- Keeps the winding of a 220 V motor off the stator's iron; the drive's pulses reach about 310 V.
- Slot, with radii from the shaft axis: 5.2 mm wide under the tooth tips at 39.5, flanks opening at 7.5° a side, and a round bottom of 3.73 radius centred at 48.5. The stack is 84 long.
- In it go 46 enamelled wires of 0.9 mm, pulled in through a 2.4 mm mouth. A separate wedge closes the mouth afterwards and laps inside.
- The wires bend away 3.5 mm past each end of the stack.
- Runs at up to about 120 C, soaked in varnish.
- 480,000 a year.

The liner has to stop wire touching iron while giving up as little copper room as possible. Polyester film 0.25 mm thick withstands far more than 310 V and survives wires being dragged over it. It is good for the 120 C asked, without much to spare.

It is a flat strip, die-cut and formed hot round a mandrel into a U. It then springs against the flanks and round bottom and leaves no hollow behind it. The legs run right up to the tooth tips, so the wedge can lap them and no bare iron shows beside the mouth.

The strip is 90 mm long, so a 3 mm cuff stands out at each end of the stack. The sheet's sharp edge is there, and the wires lean on it as they bend. The cuff stops 0.5 mm short of the bend.

The model, in build123d:

```python
"""Slot liner."""

import math
from build123d import *

SHEET_T = 0.5
SHEETS = 168
STACK_L = SHEETS * SHEET_T
SLOTS = 24
SLOT_PITCH = 360 / SLOTS
TOOTH_W = 5.2
SLOT_START = 39.5
SLOT_CENTRE = 48.5  # of its round bottom
LINER_T = 0.25  # the liner runs up under the tooth tips
CUFF = 3  # liner and wedge stand this far out of the stack
LINER_L = STACK_L + 2 * CUFF


def polar(radius, angle):
    return radius * math.cos(math.radians(angle)), radius * math.sin(math.radians(angle))


def slot_radius(inset):
    return SLOT_CENTRE * math.sin(math.radians(SLOT_PITCH / 2)) - TOOTH_W / 2 - inset


def slot_flank(start, inset):
    """Both ends of a slot's straight flank: at start, and where the round bottom begins."""
    c, s = polar(1, SLOT_PITCH / 2)
    r = slot_radius(inset)
    return (start, (start * s - TOOTH_W / 2 - inset) / c), (SLOT_CENTRE - r * s, r * c)


def slot_shape(start, inset):
    (x0, y0), (x1, y1) = slot_flank(start, inset)
    with BuildSketch() as slot:
        with BuildLine():
            Polyline((x1, y1), (x0, y0), (x0, -y0), (x1, -y1))
            ThreePointArc((x1, -y1), (SLOT_CENTRE + slot_radius(inset), 0), (x1, y1))
        make_face()
    return slot.sketch


with BuildPart() as liner:
    with BuildSketch():
        add(slot_shape(SLOT_START, 0))
        add(slot_shape(SLOT_START - 1, LINER_T), mode=Mode.SUBTRACT)
    extrude(amount=LINER_L / 2, both=True)

result = liner.part
```
